This is the bone of a walking robot's left thigh. The datum is the hip's pitch axis; x points left, y back, z up, in mm.

- Hip fork above: flat underside at z −66, four screws from above at x −42 and 20, y ±6.5.
- Knee axis: along x at y 0, z −252. The knee servo's horn (42 across, 4 thick, four M3 on a 35 circle) faces right at x −32.5. On the other side a 625 bearing (16 outside, 5 wide) has its inner face at x 39, with an M5 screw.
- The shin swings back 0 to 90° between these two faces.
- Knee torque: 9 N m at stall. Robot up to 9 kg, at times on this leg alone.
- Thigh shell: one screw from the front at x −11, z −153, meeting y −13; one from the left at y 4, z −120, meeting x 24.
- A cable loom is clipped behind, at x −4, z −153.
- 30 a year.

Bending at the knee's stall torque sets the section. The shaft of the thigh is a channel 50 wide and 26 deep, open behind, with a front web of 4 and side walls of 6 and 7. Its section modulus is about 1,900 mm³, so 9 N m gives some 5 MPa, low for PETG. Cross walls between the pockets take the shell's screws and the clip.

It is printed in PETG on its side, so the layers run along the thigh and bending does not pull them apart.

At the knee it becomes a fork. One arm meets the servo's horn, the other holds the bearing, so the servo's shaft carries the torque and only a share of the leg's load, which still bends it a little; the bearing takes the rest. Each horn screw takes 9 / (4 × 0.0175) = 129 N, in close holes. A rim meets the horn's edge and centres the fork as it slides on. The bearing's bore is reamed and the horn's holes are drilled in one jig, for a common axis.

CAD program (build123d, mm):

```python
"""Left thigh frame."""

import math
from functools import cache
from typing import NamedTuple
from build123d import *

ADD = Mode.ADD
CUT = Mode.SUBTRACT
HERE = Location()
RIGHT, LEFT, FRONT, BACK, UP, DOWN = (-1, 0, 0), (1, 0, 0), (0, -1, 0), (0, 1, 0), (0, 0, 1), (0, 0, -1)
LIE_DOWN = Rot(0, 90, 0)


def seat(origin, out, along):
    """A place whose z points out and whose x lies along."""
    return Plane(origin, x_dir=along, z_dir=out).location


def polar(r, angle):
    return r * math.cos(math.radians(angle)), r * math.sin(math.radians(angle))


def ring(r, count, first=45):
    return [polar(r, first + k * 360 / count) for k in range(count)]


class Screws(NamedTuple):
    """A set of like screws: their heads bear at points, face out, clamp grip and lie in counterbores sink deep; fitted ones have close holes, and carry torque in shear."""
    size: str
    points: list
    out: tuple
    grip: float
    sink: float = 0
    fitted: bool = False


class Idler(NamedTuple):
    """The far side of a fork: a ball bearing on a screw whose lock nut lies nut_depth behind the bearing's face."""
    bearing: str
    screw: str
    nut: str
    nut_depth: float


SCREWS = {  # thread: diameter, head across, head high, clearance hole, pilot hole (0: it goes into a tapped part)
    "2.2": (2.2, 4.2, 1.8, 2.5, 1.7), "2.9": (2.9, 5.5, 2.4, 3.3, 2.3), "3.9": (3.9, 7.4, 3.2, 4.4, 3.1),
    "M2": (2, 4, 1.6, 2.3, 0), "M3": (3, 5.6, 2.4, 3.4, 0), "M4": (4, 8, 3.1, 4.4, 0), "M5": (5, 9.5, 3.7, 5.4, 0)}
BEARINGS = {"624": (4, 6.9, 13, 5), "625": (5, 8.5, 16, 5), "688": (8, 10.4, 16, 5), "6805": (25, 28.8, 37, 7)}  # bore, inner ring, outside, width
PRESS = 0.04
SLIP = 0.1
LEAD_IN = 0.4
LARGE_HORN = (42, 4)
LARGE_OUTER = ring(17.5, 4)
LEG_IDLER = Idler("625", "M5x16", "M5", 4.5)
LEG_HORN_SCREWS = Screws("M3x12", [(*p, 8) for p in LARGE_OUTER], UP, 8, 12, True)
HORN_STOP = (3, 50)  # a rim on each fork that meets its horn's edge: how wide, and degrees to each side
KNEE = (4, 0, -252)
LEG_SPAN = 71.5
FORK_GAP = 2
FORK_ARM = 13
FORK_R = 22
FORK_DEPTH = 13
SHIN_HORN_X = -36.5
KNEE_SERVO = seat((SHIN_HORN_X, 0, 0), RIGHT, DOWN)
HIP_FORK_BASE, KNEE_FORK_BASE, KNEE_ARM = (-66, -42), (-214, -190), 24
THIGH_SCREWS = Screws("3.9x25", [(x, y, HIP_FORK_BASE[0] + 10) for x in (-42, 20) for y in (-6.5, 6.5)], UP, 10, 15)
THIGH_POCKETS = [((-35, 13), (-92, -72)), ((-20, 17), (-113, -97)), ((-20, 17), (-146, -127)), ((-20, 17), (-207, -160)), ((-48, -26), (-207, -187)), ((23, 42), (-207, -187)),
                 ((-54, -39), (-230, -213))]
THIGH_SHELL_SCREW = Screws("3.9x25", [(-11, -FORK_DEPTH - 12, -153)], FRONT, 12, 40)
THIGH_SIDE_SCREW = Screws("3.9x25", [(36, 4, -120)], LEFT, 12, 45)
CLIP_STRAP = (9.5, 1.2)
CLIP_SCREW = Screws("2.9x9.5", [(0, 0, 2 * CLIP_STRAP[1])], UP, 2 * CLIP_STRAP[1])
THIGH_CLIP = seat((-4, FORK_DEPTH, -153), BACK, LEFT)


def rounded_outline(corners, lift):
    """A face through corners, each rounded to its radius, or chamfered if that is negative; lift sets (u, v) in space."""
    points, arcs = [Vector(*lift(*c[:2])) for c in corners], []
    for k, (p, corner) in enumerate(zip(points, corners)):
        a, b = (points[k - 1] - p).normalized(), (points[(k + 1) % len(points)] - p).normalized()
        r, half = corner[2] if len(corner) > 2 else 0, math.radians(a.get_angle(b)) / 2
        back = r / math.tan(half) if r > 0 else -r
        arcs.append((p + a * back, p + (a + b).normalized() * (r / math.sin(half) - r) if r > 0 else None, p + b * back))
    edges = []
    for (start, middle, end), after in zip(arcs, arcs[1:] + arcs[:1]):
        if middle is not None:
            edges.append(Edge.make_three_point_arc(start, middle, end))
        elif start != end:
            edges.append(Edge.make_line(start, end))
        if (after[0] - end).length > 1e-6:
            edges.append(Edge.make_line(end, after[0]))
    return Face(Wire(edges))


def lifted(axis, w):
    return {"x": lambda u, v: (w, u, v), "y": lambda u, v: (u, w, v), "z": lambda u, v: (u, v, w)}[axis]


def plate(axis, span, corners, mode=ADD, at=HERE):
    """An outline extruded over span along axis; its corners are (y, z) on x, (x, z) on y and (x, y) on z."""
    way = Vector(*lifted(axis, span[1] - span[0])(0, 0))
    extrude(at * rounded_outline(corners, lifted(axis, span[0])), way.length, dir=(at * Pos(way)).position - at.position, mode=mode)


def block(xs, ys, zs, mode=ADD, r=0, along="z", at=HERE):
    """A box whose edges along one axis are rounded."""
    span, us, vs = {"x": (xs, ys, zs), "y": (ys, xs, zs), "z": (zs, xs, ys)}[along]
    plate(along, span, [(us[i], vs[k], r) for i, k in ((0, 0), (1, 0), (1, 1), (0, 1))], mode, at)


def rods(axis, span, d, centres=((0, 0),), mode=ADD, at=HERE):
    """Round bosses or holes over span along axis."""
    low, high = sorted(span)
    add([at * Solid.make_cylinder(d / 2, high - low, Plane(lifted(axis, low)(*c), z_dir=lifted(axis, 1)(0, 0))) for c in centres], mode=mode)


def turned(profile, mode=ADD, at=HERE):
    """Corners (r, z) revolved about z."""
    revolve(at * rounded_outline(profile, lifted("y", 0)), Axis.Z.located(at), mode=mode)


def both(half):
    return -half, half


def screw_places(screws):
    return [Plane(p, z_dir=screws.out).location for p in screws.points]


def screw_holes(screws, at=HERE):
    """Counterbore, clearance hole and pilot hole: cut alike from the piece that is held and the one that holds."""
    thread, length = screws.size.split("x")
    d, head, _, clear, pilot = SCREWS[thread]
    clear = d + SLIP if screws.fitted else clear
    top = [(0, screws.sink), (head / 2 + 0.4, screws.sink), (head / 2 + 0.4, 0), (clear / 2, 0)] if screws.sink else [(0, 0.5), (clear / 2, 0.5)]
    tip = [(pilot / 2, -screws.grip), (pilot / 2, -float(length) - 1), (0, -float(length) - 1)] if pilot else [(0, -screws.grip)]
    tool = Solid.revolve(rounded_outline([*top, (clear / 2, -screws.grip), *tip], lifted("y", 0)), 360, Axis.Z)
    add([at * place * tool for place in screw_places(screws)], mode=CUT)


def idler_bore(idler, at, through=FORK_ARM):
    """Reamed right through for a press fit, from z = 0 down: the horn places the fork, so this bearing has no shoulder. Its screw keeps it in."""
    r = (BEARINGS[idler.bearing][2] - PRESS) / 2
    turned([(0, 0), (r + LEAD_IN, 0), (r, -LEAD_IN), (r, -through), (0, -through)], CUT, at)


def horn_holes(screws, at, centre=7):
    screw_holes(screws, at)
    rods("z", (-1, screws.grip + screws.sink), centre, mode=CUT, at=at)


def horn_stop(at, horn, root=1):
    """The fork slides on until this rim meets the horn's edge, which centres it; at: the horn's face, with x toward the yoke."""
    (d, thick), (wide, spread) = horn, HORN_STOP
    r0, r1, at = (d + SLIP) / 2, d / 2 + wide, at * Rot(0, 0, -spread)
    rim = [(r0 - 2, root), (r0 - 2, 0), (r0, 0), (r0, 1 - thick, -LEAD_IN), (r1, 1 - thick), (r1, root)]
    revolve(at * rounded_outline(rim, lifted("y", 0)), Axis.Z.located(at), 2 * spread)


def horn_boss(at):
    """The face that bears on a large horn, with a lead-in for sliding the fork on."""
    r = LARGE_HORN[0] / 2
    turned([(0, 0), (r - 0.5, 0, -0.8), (r - 0.5, FORK_GAP), (0, FORK_GAP)], at=at)
    horn_stop(at, LARGE_HORN, FORK_GAP + 1)


def fork_arms(horn_x, span, bottom, inner=FORK_ARM):
    """Two arms with round ends about the x axis, which run to z = bottom; one takes the horn and the other the bearing."""
    way = math.copysign(1, bottom)
    side = [(-FORK_DEPTH, bottom), (FORK_DEPTH, bottom), (FORK_R, way * 8, 20), (FORK_R, -way * FORK_R, FORK_R - 2), (-FORK_R, -way * FORK_R, FORK_R - 2), (-FORK_R, way * 8, 20)]
    plate("x", (horn_x - FORK_GAP - inner, horn_x - FORK_GAP), side)
    plate("x", (horn_x + span, horn_x + span + FORK_ARM - 1), side)
    horn_boss(seat((horn_x, 0, 0), RIGHT, (0, 0, way)))


def fork_base(horn_x, span, zs, inner=FORK_ARM, corner=18):
    """The yoke that joins two arms, from zs[0] to zs[1], where they begin: filleted inside, and outside rounded or, as here, chamfered."""
    x0, x1, x2, x3, way = horn_x - FORK_GAP - inner, horn_x - FORK_GAP, horn_x + span, horn_x + span + FORK_ARM - 1, math.copysign(1, zs[1] - zs[0])
    top = zs[1] + way * 6
    plate("y", both(FORK_DEPTH), [(x0, top), (x0, zs[0], corner), (x3, zs[0], corner), (x3, top), (x2, top), (x2, zs[1], 5), (x1, zs[1], 5), (x1, top)])
    return top


def fork_seats(servo_at, span, screws=LEG_HORN_SCREWS):
    horn_holes(screws, servo_at)
    idler_bore(LEG_IDLER, servo_at * Pos(0, 0, -span))


def laid(part, turn):
    """A long piece is kept with its length along or across the printer's bed."""
    with BuildPart() as lying:
        add(turn * part)
    return lying.part


@cache
def make_left_thigh_frame():
    """A channel, open behind, from the hip fork to the knee's fork. Drawn on the brief's axes, then laid on its left side about the same origin: the brief's z becomes x, and its x becomes -z."""
    knee, top = Pos(KNEE), HIP_FORK_BASE[0]
    with BuildPart() as frame:
        plate("y", both(FORK_DEPTH), [(-52, top), (30, top), (30, top - 20), (24, top - 30), (24, KNEE_FORK_BASE[1]), (-26, KNEE_FORK_BASE[1]), (-26, top - 44), (-52, top - 20)])
        block((-70, -26), (-4, 6), (-136, -104), r=3, along="x")
        block((-38, -26), (-4, 6), (-110, -93))
        with BuildPart() as fork:
            arm_top = fork_base(SHIN_HORN_X, LEG_SPAN, (KNEE_FORK_BASE[1] - KNEE[2] + 10, KNEE_FORK_BASE[0] - KNEE[2]), KNEE_ARM, -10)
            fork_arms(SHIN_HORN_X, LEG_SPAN, arm_top, KNEE_ARM)
            fork_seats(KNEE_SERVO, LEG_SPAN, LEG_HORN_SCREWS._replace(sink=KNEE_ARM))
            fork.part = knee * fork.part
        for xs, zs in THIGH_POCKETS:
            block(xs, (4 - FORK_DEPTH, FORK_R), zs, CUT, r=6, along="y")
        screw_holes(THIGH_SCREWS)
        screw_holes(THIGH_SHELL_SCREW)
        screw_holes(THIGH_SIDE_SCREW)
        screw_holes(CLIP_SCREW, THIGH_CLIP)
    return laid(frame.part, LIE_DOWN)


result = make_left_thigh_frame()
```
